A toy cart's handle swings on this piece at the foot, and a second one forms the grip: 40,000 a year in all.

The datum is the swing axis, at mid-length.
- A 3.5 mm plate lies 7.4 mm from the axis, with five 4.4 mm holes in a row at 15 mm pitch. On the grip the plate's middle hole is 6.8 mm. Children press the block on and pull it off by hand, some 200 times.
- Two flat handle legs, 3.5 mm thick and 14.8 mm wide, lie against the ends at 37.5 mm either side. Each has a 4.4 mm hole on the axis, for M4.
- The legs must turn by hand and then stay put against 5 N at 60 mm, without the fixings working loose.

Children also plug these blocks into one another. Moulding tolerance is 0.05 mm on holes and studs. Keep it light.

Holding 5 N at 60 mm takes 0.3 N m. Friction at the ends gives that if an M4 x 14 screw clamps each leg with about 200 N. A lock nut slides into a pocket 7.15 mm wide, which stops it turning. It bears 4.8 mm in from the end, so the screw comes 0.7 mm through it.

A solid stud cannot grip a 4.4 mm hole reliably at this tolerance. Each stud in the row for the plate is therefore slit into two prongs that lean outward by 2 degrees each and stand 4.55 mm over their tips. I estimate 45 N to press the row in, to be tested. The opposite row is solid, 4.42 mm, and plugs into the tubes of another block, where its grip will vary with that tolerance and is to be tested.

Solid ABS would weigh 17 g. The block is instead open on both sides of a 1.7 mm web, with 1.2 mm walls, ribs and four tubes. The injection mould parts through that web, and two slides form the ends with their screw holes.

The part in FreeCAD (millimetres):

```python
"""Block. Length along x, solid studs toward +y and slit ones toward -y, open toward both sides of its middle web at z = 0."""

import FreeCAD as App
import Part
from FreeCAD import Vector
from math import radians, tan

PITCH = 15
GAP = 0.2                        # between neighbouring pieces on the grid
UNIT = PITCH - GAP
PLATE = 3.5
HOLE_D = 4.4                     # grips a stud and passes an ISO 7045 M4 screw
LEAD_IN = 0.3
EDGE_R = 0.5
CORNER_R = 1
DRAFT = 1
DEEP_DRAFT = 0.6                 # thin ribs and long walls
SLIP = 0.15                      # lock nuts clear their pockets by this
BLOCK_STUDS = 5
BLOCK_L = BLOCK_STUDS * PITCH
BLOCK_WALL = 1.2
BLOCK_WEB = 1.7
TUBE_D = 7.2
TIE_H = 4.5                      # low ribs that tie each tube to the long walls
WINDOW_D = 5.2                   # through the web and the ribs' crossings
STUD_H = 3.4
STUD_GRIP = 0.02                 # the solid row, left free in this model, plugs into the tubes of another block, tight at its tips by this
PRONG_ROOT_D, PRONG_SLIT, PRONG_LEAN = 4.35, 1.2, 2
PRY_W, PRY_DEPTH = 5, 1.8        # notches in the long edges
CHANNEL_W, CHANNEL_DEPTH = 4.8, 3.6
SCREW_HOLE_D = 4.2               # through the back of each channel
CAGE_H = 8                       # the cheeks that keep a lock nut from turning
TIP_ROOM = 0.5                   # beyond the handle screw
HANDLE_SCREW_L = 14
NUT_FLATS, NUT_H = 7, 3.2
LOCK_NUT_H = 5
NUT_SEAT_X = BLOCK_L / 2 - CHANNEL_DEPTH - BLOCK_WALL   # a lock nut bears on the back of each channel
POCKET_FLATS, POCKET_L = NUT_FLATS + SLIP, LOCK_NUT_H + SLIP
LEDGE_Z = (POCKET_FLATS - WINDOW_D / 2) * tan(radians(30))   # where the pocket's slanted floor opens into the block's end window
SIDES = (1, -1)                  # the ends at +x and -x


def row(count):
    """The x positions of a centred row on the grid."""
    return [(i - (count - 1) / 2) * PITCH for i in range(count)]


def tapered_box(x, y, z, length, width, height, taper):
    """A box with its floor centred on (x, y, z) that narrows toward its top, or widens if taper is negative."""
    inset = height * tan(radians(taper))
    l, w = length / 2, width / 2
    wedge = Part.makeWedge(-l, 0, -w, inset - w, inset - l, l, height, w, w - inset, l - inset)
    wedge.Placement = App.Placement(Vector(x, y, z), App.Rotation(Vector(1, 0, 0), 90))
    return wedge


def slit_stud():
    """Two prongs that lean apart along x; they stand on z = 0 and reach into the wall below."""
    prong = Part.makeCylinder(PRONG_ROOT_D / 2, STUD_H + BLOCK_WALL / 2, Vector(0, 0, -BLOCK_WALL / 2))
    prong = prong.makeFillet(EDGE_R, [e for e in prong.Edges if e.CenterOfMass.z > STUD_H - EDGE_R])
    prong = prong.rotated(Vector(0, 0, 0), Vector(0, 1, 0), -PRONG_LEAN)
    prong = prong.common(Part.makeBox(PITCH, PITCH, PITCH, Vector(-PITCH - PRONG_SLIT / 2, -PITCH / 2, -PITCH / 2)))
    return [prong, prong.mirror(Vector(0, 0, 0), Vector(1, 0, 0))]


def nut_pocket():
    """The room for a lock nut and its screw's tip in the block's +x end. The nut slides in from -z until two ledges stop it in line with the screw."""
    half, flat, window = UNIT / 2, POCKET_FLATS / 2, WINDOW_D / 2
    corner, shed = flat * tan(radians(30)), half * tan(radians(DEEP_DRAFT))
    tip = BLOCK_L / 2 + PLATE - HANDLE_SCREW_L - TIP_ROOM

    x = NUT_SEAT_X - POCKET_L
    points = [(flat, corner), (window, LEDGE_Z), (-window, LEDGE_Z), (-flat, corner), (-flat - shed, -half), (flat + shed, -half), (flat, corner)]
    nut_room = Part.Face(Part.makePolygon([Vector(x, y, z) for y, z in points])).extrude(Vector(2 * POCKET_L, 0, 0))

    x, r = NUT_SEAT_X - 2 * POCKET_L, HOLE_D / 2
    arc = Part.Arc(Vector(x, r, 0), Vector(x, 0, r), Vector(x, -r, 0)).toShape()
    slot = Part.makePolygon([Vector(x, -r, 0), Vector(x, -r - shed, -half), Vector(x, r + shed, -half), Vector(x, r, 0)])
    tip_room = Part.Face(Part.Wire([arc] + slot.Edges)).extrude(Vector(2 * POCKET_L, 0, 0))

    points = [(tip - shed, -half), (NUT_SEAT_X + shed, -half), (NUT_SEAT_X - shed, half), (tip + shed, half), (tip - shed, -half)]
    span = Part.Face(Part.makePolygon([Vector(x, half, z) for x, z in points])).extrude(Vector(0, -2 * half, 0))
    return nut_room.fuse(tip_room).common(span).removeSplitter()


half, end = UNIT / 2, BLOCK_L / 2
shed = half * tan(radians(DEEP_DRAFT))
channel_out = CHANNEL_DEPTH + BLOCK_WALL / 2    # from the back of a channel into the end wall
mouth = HOLE_D / 2 + (STUD_H - EDGE_R) * tan(radians(DEEP_DRAFT))   # a tube's bore narrows to the common hole where a stud's tip grips
stud, pocket = slit_stud(), nut_pocket()
cage_l = NUT_H + BLOCK_WALL / 2 + SLIP

points = [(half, 0), (half - shed, half), (shed - half, half), (-half, 0), (half, 0)]
block = Part.Face(Part.makePolygon([Vector(-end, y, z) for y, z in points])).extrude(Vector(2 * end, 0, 0))
block = block.makeFillet(CORNER_R, [e for e in block.Edges if EDGE_R < e.CenterOfMass.z < half - EDGE_R])
block = block.makeFillet(EDGE_R, [e for e in block.Edges if e.CenterOfMass.z > half - EDGE_R / 10])
block = block.cut(tapered_box(0, 0, BLOCK_WEB / 2, BLOCK_L - 2 * BLOCK_WALL, UNIT - 2 * BLOCK_WALL, half, -DEEP_DRAFT))

# ribs under the studs, the tubes' fins and ties, the tubes, and the walls of the end channels
ribs = [tapered_box(x, 0, 0, BLOCK_WALL, UNIT - BLOCK_WALL, half, DEEP_DRAFT) for x in row(BLOCK_STUDS)]
fins = [tapered_box(0, 0, 0, (BLOCK_STUDS - 1) * PITCH, BLOCK_WALL, half, DEEP_DRAFT)]
ties = [tapered_box(x, 0, 0, BLOCK_WALL, UNIT - BLOCK_WALL, TIE_H, DEEP_DRAFT) for x in row(BLOCK_STUDS - 1)]
tubes = [Part.makeCone(TUBE_D / 2, TUBE_D / 2 - shed, half, Vector(x, 0, 0)) for x in row(BLOCK_STUDS - 1)]
channel_walls = [tapered_box(side * (end - BLOCK_WALL / 2 - channel_out / 2), 0, 0, channel_out, CHANNEL_W + 2 * BLOCK_WALL, half, DEEP_DRAFT)
                 for side in SIDES]
# a cage behind each channel holds a lock nut by its flats
cages = [tapered_box(side * (NUT_SEAT_X + (BLOCK_WALL - cage_l) / 2), 0, 0, cage_l, POCKET_FLATS + 2 * BLOCK_WALL, CAGE_H / 2, DEEP_DRAFT)
         for side in SIDES]
for walls in (ribs, fins, ties, tubes, channel_walls, cages):
    block = block.multiFuse(walls).removeSplitter()

# end channels, tube bores, windows between the tubes, and prying notches
channels = [tapered_box(side * end, 0, 0, 2 * CHANNEL_DEPTH, CHANNEL_W, half, -DEEP_DRAFT) for side in SIDES]
bores = [Part.makeCone(mouth - shed, mouth, half, Vector(x, 0, 0)) for x in row(BLOCK_STUDS - 1)]
lead_ins = [Part.makeCone(HOLE_D / 2, mouth + LEAD_IN / 2, LEAD_IN, Vector(x, 0, half - LEAD_IN)) for x in row(BLOCK_STUDS - 1)]
windows = [Part.makeCone(WINDOW_D / 2, WINDOW_D / 2 + shed, half, Vector(x, 0, 0)) for x in row(BLOCK_STUDS - 2)]
end_window_l = POCKET_L + 2 * LEDGE_Z * tan(radians(DEEP_DRAFT))
end_windows = [tapered_box(side * (NUT_SEAT_X - POCKET_L / 2), 0, LEDGE_Z, end_window_l, WINDOW_D, half, -DEEP_DRAFT) for side in SIDES]
notches = [tapered_box(x, side * (UNIT - BLOCK_WALL) / 2, half - PRY_DEPTH, PRY_W, 2 * BLOCK_WALL, PRY_DEPTH, -DRAFT)
           for x in row(BLOCK_STUDS - 1) for side in SIDES]
for openings in (channels, bores, lead_ins, windows, end_windows, notches):
    block = block.cut(openings).removeSplitter()
block = block.fuse(block.mirror(Vector(0, 0, 0), Vector(0, 0, 1))).removeSplitter()

# the lock nuts' pockets open toward -z, and each screw passes through the back of its channel
for angle in (0, 180):
    block = block.cut(pocket.rotated(Vector(0, 0, 0), Vector(0, 0, 1), angle))
sink_r = SCREW_HOLE_D / 2 + LEAD_IN / 2
lip = LEAD_IN / 2                # the countersink starts this far outside the back of the channel
for side in SIDES:
    back, outward, inward = side * (end - CHANNEL_DEPTH), side, Vector(-side, 0, 0)
    drill = Part.makeCylinder(SCREW_HOLE_D / 2, 3 * BLOCK_WALL, Vector(back + outward * BLOCK_WALL, 0, 0), inward)
    sink = Part.makeCone(sink_r + lip * tan(radians(30)), 0, sink_r / tan(radians(30)) + lip, Vector(back + outward * lip, 0, 0), inward)
    block = block.cut(drill).cut(sink)

studs = []
for x in row(BLOCK_STUDS):
    solid_stud = Part.makeCylinder((HOLE_D + STUD_GRIP) / 2, STUD_H + BLOCK_WALL / 2, Vector(x, half - BLOCK_WALL / 2, 0), Vector(0, 1, 0))
    studs.append(solid_stud.makeFillet(EDGE_R, [e for e in solid_stud.Edges if e.CenterOfMass.y > half + STUD_H - EDGE_R]))
    # the slit row
    for prong in stud:
        studs.append(prong.rotated(Vector(0, 0, 0), Vector(1, 0, 0), 90).translated(Vector(x, -half, 0)))
block = block.multiFuse(studs).removeSplitter()

result = block
Part.show(result)
```
